Four ball joints in a sewing machine's linkages are each bolted to the side of a lever by an M5 screw through the ball. The rods lean as much as 11 degrees from square to the screw, and the rod end's housing must not touch the lever. We need a part that stands the ball off.

Measure from the ball's centre. The ball's flat end is 4 mm away, 7.7 mm across, with a 5 mm bore. The housing is 16 mm across and 6 mm wide. To keep the screw short, the centre may be at most 8 mm from the lever's face. The screw clamps with up to 5 kN, and the load reverses 4,200 times a minute. That makes 1,200 a year.

Bolted straight to the lever, the housing would have 1 mm of room and its rim would touch at about 7 degrees of lean. The rods need 11.

A plain ring 3 mm long puts the ball's centre 7 mm from the lever. At 11 degrees the housing's rim reaches 8 × sin 11° + 3 × cos 11° = 4.5 mm from the centre, so 2.5 mm stays free. A longer ring would only add bending to the screw.

I part it off from 7.94 mm bar in free-cutting steel and blacken it. That diameter just covers the ball's flat end without reaching the housing. The 5.2 mm bore slips over the screw. Under 5 kN the ring's contact with the ball, about 25 mm², carries 200 MPa, which cold-drawn bar stands.

The part in CadQuery (millimetres):

```python
"""Ball spacer. Its end against the ball is at z = 0, 4 mm from the ball's centre; the lever's face is at z = 3."""

import cadquery as cq

ROD = 7.938  # 5/16 inch bar
BALL_OFF = 7

inside = 5.2
outside = ROD
length = BALL_OFF - 4

result = cq.Workplane("XY").circle(outside / 2).circle(inside / 2).extrude(length)
```
